The bottom plate of our drone ends in a bare laminate edge under the nose, and it chips. Please cover it.

With y aft and z up from the ground, the plate lies from z 11 to 13. It is 35 mm wide and ends at y −114 with 4 mm corners. Two metal walls stand on it, their inner faces at x ±11.5. Between them a camera lens swings down to z 18, so stay below that.

Two M3 screws come up through the plate into the walls at (±14, −107). Around each, under the plate, sits a metal spacer, 5 mm in diameter and 2 mm long, so that the walls stay tight whatever your piece does. The heads are 6.9 mm wide.

There is no steady load, only nose-first knocks and scraping over gravel. Two more screw heads at y −85 must stay free. 1,500 a year.

Knocks and scraping ask for something tough and soft, so it is a shoe in injection moulded TPU, parted at the plate's underside.

The floor is 2.5 mm thick under the plate and the spacers are 2 mm, so the screws squeeze the floor by a fifth and stop on metal. The shoe can't rattle, and the walls' joint doesn't depend on soft plastic. The 4.8 mm holes grip the 5 mm spacers, so they stay put during assembly.

A rim rises round the plate's edge, about 2.1 mm thick in front where the knocks come and 1.2 mm at the sides. Between the walls a stepped chin stands up to z 17.4, just under the lens's swing.

The floor's sides lean in by 14° and its lower edge is rounded 0.8 mm, so it slides over stones. The two screw heads stand about 1 mm below the floor and will take some of the scraping. The shoe ends near y −101, well ahead of the rear screw heads.

The model, in build123d:

```python
"""Chin bumper. A shoe under the nose of the bottom plate, with a stepped chin between the cheeks."""

from build123d import *

BOTTOM_T = 2
ARM_Z = 13
BOTTOM_Z = ARM_Z - BOTTOM_T
DRAFT = 1
LIGHT_GRIP = 0.2


def paired(*places):
    """Each place and its mirror image across the centre plane."""
    return [(side * x, y) for x, y in places for side in (1, -1)]


CAGE_HALF = 11.5
CHEEK_T = 5
CHEEK_X = CAGE_HALF + CHEEK_T / 2
NOSE_Y = -114
CHEEK_FOOT_YS = (-107, -85)
ROOT_TABS = [(33.5, -48.4, 3), (33.5, -37, 3), (25, -29.5, 8), (25, -11.5, 8), (33.8, 5, 3)]
BOTTOM_HALF = CAGE_HALF + CHEEK_T
BOTTOM_EDGE = [(BOTTOM_HALF + 1, NOSE_Y, 4), (BOTTOM_HALF + 1, -78, 10), (19, -62, 10), (23.5, -52, 8), *ROOT_TABS, (27, 12.5, 3), (13, 3, 4)]
BUMPER_FLOOR, BUMPER_SIDE, BUMPER_FRONT = 2.5, 1.3, 2.2
BUMPER_BACK_Y = -100.8
SPACER_D = 5
BUMPER_SCREWS = paired((CHEEK_X, CHEEK_FOOT_YS[0]))
CHIN_STEPS = [(1.9, 2.2), (1.4, 4.4)]  # depth and height of the steps between the cheeks


def rounded(corners, plane=Plane.XY, grow=0):
    """A closed outline through (x, y, corner radius)."""
    with BuildSketch() as sketch:
        Polygon(*[c[:2] for c in corners], align=None)
        for x, y, radius in corners:
            if radius:
                fillet(sketch.vertices().sort_by_distance((x, y, 0))[0], radius)
        if grow:
            offset(amount=grow)
    face = sketch.face()
    return plane * (face if face.normal_at().Z > 0 else -face)


def both_sides(half):
    """The corners of an outline that is symmetric about the y axis."""
    return [*half, *[(-x, y, r) for x, y, r in reversed(half)]]


half, front = BOTTOM_EDGE[0][0] + BUMPER_SIDE, NOSE_Y - BUMPER_FRONT
plan = rounded(both_sides([(half, front, 6.5), (half, BUMPER_BACK_Y + 3, 1.6)]), Plane.XY.offset(BOTTOM_Z))
with BuildPart() as bumper:
    extrude(plan, amount=-BUMPER_FLOOR, taper=14)
    fillet(bumper.faces().sort_by(Axis.Z)[0].edges(), 0.8)
    extrude(plan, amount=BOTTOM_T, taper=3)
    seat = both_sides([BOTTOM_EDGE[0], (BOTTOM_EDGE[0][0], BUMPER_BACK_Y + 5, 0)])
    extrude(rounded(seat, Plane.XY.offset(BOTTOM_Z), grow=0.1), amount=BOTTOM_T, mode=Mode.SUBTRACT)
    heel = [(BUMPER_BACK_Y, BOTTOM_Z, 0), (BUMPER_BACK_Y - 0.1, BOTTOM_Z - 4, 0), (BUMPER_BACK_Y + 6, BOTTOM_Z - 4, 0), (BUMPER_BACK_Y + 6, BOTTOM_Z + 4, 0), (BUMPER_BACK_Y - 0.1, BOTTOM_Z + 4, 0)]
    extrude(rounded(heel, Plane.YZ), amount=half + 1, both=True, mode=Mode.SUBTRACT)
    for k, (depth, height) in enumerate(CHIN_STEPS):
        back, side = NOSE_Y - 0.12 - k * 0.1, CAGE_HALF - 0.4 - k * 0.5
        extrude(rounded(both_sides([(side, back - depth, 0.5), (side, back, 0.5)]), Plane.XY.offset(ARM_Z)), amount=height, taper=DRAFT)
    with Locations(*BUMPER_SCREWS):
        Hole((SPACER_D - LIGHT_GRIP) / 2)

result = bumper.part
```
